Needed: a soft stop that limits how far a spring-mounted 7 kg compressor can move when the unit is bumped or carried. There are four in each unit, 160,000 a year.

Heights are from the underside of the mounting plate. The stop sits in a 14 mm hole, 6 mm long from 0 to +6, and must hold itself there. Round it, above the plate, is a coil spring with a 17.6 mm bore. An 8 mm bolt shank runs through the middle. A ring on the compressor, 12.4 to 17.2 mm across, hangs at +22. The bolt's 22 mm head has its upper face at -5.

Let the compressor move 2 mm up or down and 1.5 mm sideways, then stop it gently. The surrounding air reaches about 70 °C, and there is no oil.

One rubber bush can stop all three movements. Its top is at +20, 2 mm under the ring. A flange 20 mm across and 3 thick lies under the plate and leaves 2 mm to the bolt's head. The 11 mm bore leaves 1.5 round the shank.

To hold itself, it has a 14 mm waist exactly as long as the hole. Above that it swells to 16.4 from +6 to +10, so it is pushed up from below, before the bolt is in, and snaps through, 1.2 a side. A tip of 14.4 wouldn't start in the 14 mm hole by itself, so it narrows to 13.6, sloping out over the last 1 mm. The ring still lands on 0.6 all round.

A hard knock downwards sets the size of the swell. The ring then pushes the bush back the way it came in. A swell of 15.6 would have a ledge of only 0.8 and a section of 96 mm², and there are 104 mm² between the shank and the hole, so it could slip through. At 16.4 its 116 mm² jam in the hole once the bolt is in. A sample must be pressed down with its bolt in place to prove the hold.

The spring stands from +3 to +25 and leans when the compressor moves sideways. At 1.5 mm it comes about 0.5 nearer to the bush at +10, where the swell leaves 0.6, and 1.1 nearer at +19. A width of 15.6 would leave only 1 mm up there, so above the swell the bush tapers to 14.8 at +19, which leaves 1.4.

Natural rubber is springy and tough, and without oil it lasts here. It is transfer moulded, parted at the flange. The bead needs no slide, because the soft part strips out of the cavity.

The model, in FreeCAD:

```python
"""Bumper. Stands in a spring, round its bolt: stops the compressor's ring from above, the bolt's head from below and its shank from the side."""

import FreeCAD as App
import Part
from FreeCAD import Vector

MOUNT_SPRING = (22, 2.2, 22, 24.5)
PLATE_T = 3
BUMPER_HOLE, BUMPER_BORE, BUMPER_GAP, SPIGOT_H = 14, 11, 2, 3


def turned(*points):
    """A round body from its half section (r, z)."""
    outline = [Vector(x, 0, z) for x, z in points]
    section = Part.Face(Part.makePolygon(outline + outline[:1]))
    return section.revolve(Vector(0, 0, 0), Vector(0, 0, 1), 360)


r, bore, waist = BUMPER_HOLE / 2, BUMPER_BORE / 2, PLATE_T + SPIGOT_H
top = PLATE_T + MOUNT_SPRING[2] - SPIGOT_H - BUMPER_GAP
# The swell over the waist jams between hole and shank under a blow; above it the bush tapers clear of the leaning spring, to a tip that starts in the hole
bush = turned((bore, -3), (10, -3), (10, 0), (r, 0), (r, waist), (r + 1.2, waist), (r + 1.2, waist + 4), (r + 0.4, top - 1), (r - 0.2, top), (bore, top))

result = bush
Part.show(result)
```
